- Carries a UV-C lamp unit on a robot's nose and guards the lamp from below. Datum: floor and the robot's centreline.
- Behind it is a flat upright wall, from z = 27 up. M4 threads in the frame behind it: y = ±103.5, z = 73.
- The lamp's twin tubes lie across the robot, 217 mm long, with their underside at z = 47.
- A reflector round them, 68 × 252 mm, opens downward and ends just above the tray's floor.
- A plastic hood, 260 mm wide and 89.5 mm deep, sits on the tray at z = 63. It takes M4 screws from the front at y = ±116, z = 53.
- As much light as possible must reach the floor.
- The unit weighs 8 N. Keep 30 mm clear of the floor.
- 20 a year.

One folded sheet can be bracket, rim and lamp guard together. I use 5052-H32, 3 mm thick, cut by laser and bent with a 3 mm inner radius. The corners are open reliefs, so four walls fold up without welding.

The tray is 93 × 260 mm, with its underside at z = 36. Three walls end at z = 63, where the hood sits. The back wall rises to z = 82 to reach the frame's screws. The weight, 8 N at 46 mm, is held by those screws with the wall's foot, just above its bend, as a prop: 370 / 31 = 12 N.

The floor has eight cells of 66 × 24 mm with 3 mm bars between them, about 90% open over 213 mm. The tubes stay 8 mm above its upper face. All four screw holes are 5 mm, since the bends scatter.

The part in CadQuery (millimetres):

```python
"""Lamp tray. The grey band under the hood; its floor is the lamp's guard. Its corners are open reliefs"""

import cadquery as cq

CLEAR = {2.5: 2.9, 3: 3.4, 4: 4.5, 5: 5.5, 12: 12.3, 22: 22.3}
TUB_W = 230
TUB_T = 1.5
INNER_Y = TUB_W / 2 - TUB_T
PROFILE = 20
POST_Y = INNER_Y - PROFILE / 2
NOSE_L, NOSE_W, NOSE_Z, NOSE_BAND, NOSE_T, NOSE_BACK, NOSE_SCREW_Z = 93, 260, 36, 27, 3, 46, 73
HOOD_BOSS_Y = 116
HOOD_SCREW_Z = 53
GUARD_CELL, GUARD_BAR, GUARD_CELLS = (66, 24), 3, 8
SIDES = (-1, 1)


def channel(plane, width, left, right, t, z=0):
    """The section of a U, width outside, its sides left and right high, standing on z; the bends' inner radius is t."""
    half = width / 2
    return (
        cq.Workplane(plane)
        .moveTo(-half, z + left)
        .lineTo(-half, z + 2 * t)
        .tangentArcPoint((-half + 2 * t, z), relative=False)
        .lineTo(half - 2 * t, z)
        .tangentArcPoint((half, z + 2 * t), relative=False)
        .lineTo(half, z + right)
        .lineTo(half - t, z + right)
        .lineTo(half - t, z + 2 * t)
        .tangentArcPoint((half - 2 * t, z + t), relative=False)
        .lineTo(-half + 2 * t, z + t)
        .tangentArcPoint((-half + t, z + 2 * t), relative=False)
        .lineTo(-half + t, z + left)
        .close()
    )


t = NOSE_T
tray = channel("XZ", NOSE_L, NOSE_BAND, NOSE_BACK, t, NOSE_Z).extrude(NOSE_W / 2 - 2 * t - 0.5, both=True)
tray = tray.union(
    channel("YZ", NOSE_W, NOSE_BAND, NOSE_BAND, t, NOSE_Z).extrude(NOSE_L / 2 - 2 * t - 0.5, both=True)
)

guard = (
    cq.Workplane("XY", origin=(0, 0, NOSE_Z))
    .rarray(1, GUARD_CELL[1] + GUARD_BAR, 1, GUARD_CELLS)
    .rect(*GUARD_CELL)
    .extrude(t)
    .edges("|Z")
    .fillet(3)
)
post_holes = (
    cq.Workplane("YZ", origin=(NOSE_L / 2 - t, 0, 0))
    .pushPoints([(s * POST_Y, NOSE_SCREW_Z) for s in SIDES])
    .circle(CLEAR[4] / 2 + 0.25)
    .extrude(t)
)
hood_holes = (
    cq.Workplane("YZ", origin=(-NOSE_L / 2, 0, 0))
    .pushPoints([(s * HOOD_BOSS_Y, HOOD_SCREW_Z) for s in SIDES])
    .circle(CLEAR[4] / 2 + 0.25)
    .extrude(t)
)

result = tray.cut(guard).cut(post_holes).cut(hood_holes)
```
